The upper member of a short wall bracket carries the pivot of a jib crane. Datum: the slew axis, with x pointing away from the wall and y along it.

- The wall plate's face is at x = -180 and the end plate's at x = 80. The end plate is 175 mm wide.
- A vertical web, 7.9 mm thick, stands underneath on y = 0.
- A tube of 152.4 mm outside diameter and 6.35 mm wall stands on top, centred on the axis. It brings in up to 2.3 kN·m, in any direction as the boom swings.
- An 8 mm air hose rises at (0, 14) in a grommet for a 12 mm hole. A bare 4 mm air line rises at (11, 11).
- The web, tube and both end members are of mild steel and stay joined for good. Indoors, damp air.
- 150 a year.

The hard case is the boom pointing along the wall. The tube then tips sideways, and the plate must bend over the web, half the moment on each side. Over its 260 mm length, 12.7 mm plate sees 1.15 kN·m / (260 × 12.7² / 6) = 165 MPa. In 9.5 mm plate it would be 292 MPa, above the 235 at which S235 yields.

The plate is a plain rectangle, 260 x 175 mm, laser-cut. The width matches the end plate and leaves 11 mm on each side of the tube for its weld.

The 12 mm hole clears the web by 4 mm. The thin line gets a 5 mm hole, with a 0.5 mm chamfer on both edges so that they do not cut the line. With only the upper edge broken, the bare line could still chafe on the lower one. Both are countersunk before the plate is welded in. S235 welds without preheating at this thickness, and is painted with the finished bracket.

CAD program (CadQuery, mm):

```python
"""Top flange."""

import cadquery as cq

PLATE_13 = 12.7

WALL_FACE = -180
BEAM_W = 175
BEAM_END = 80
TOP_FLANGE_T = PLATE_13
RISER_Y = 14  # the air hose rises here into the spindle
RELEASE_AT = (11, 11)
RELEASE_HOLE = 5  # for the release line
RELEASE_SINK = 6  # countersunk from above and below, which breaks the 5 mm hole's edges by 0.5
GROMMET_HOLE = 12

result = (
    cq.Workplane("XY")
    .center((WALL_FACE + BEAM_END) / 2, 0)
    .rect(BEAM_END - WALL_FACE, BEAM_W)
    .extrude(TOP_FLANGE_T)
    .faces(">Z")
    .workplane(origin=(0, 0, TOP_FLANGE_T))
    .pushPoints([RELEASE_AT])
    .hole(RELEASE_HOLE)
    .edges("%CIRCLE")
    .chamfer((RELEASE_SINK - RELEASE_HOLE) / 2)
    .faces(">Z")
    .workplane(origin=(0, 0, TOP_FLANGE_T))
    .pushPoints([(0, RISER_Y)])
    .hole(GROMMET_HOLE)
)
```
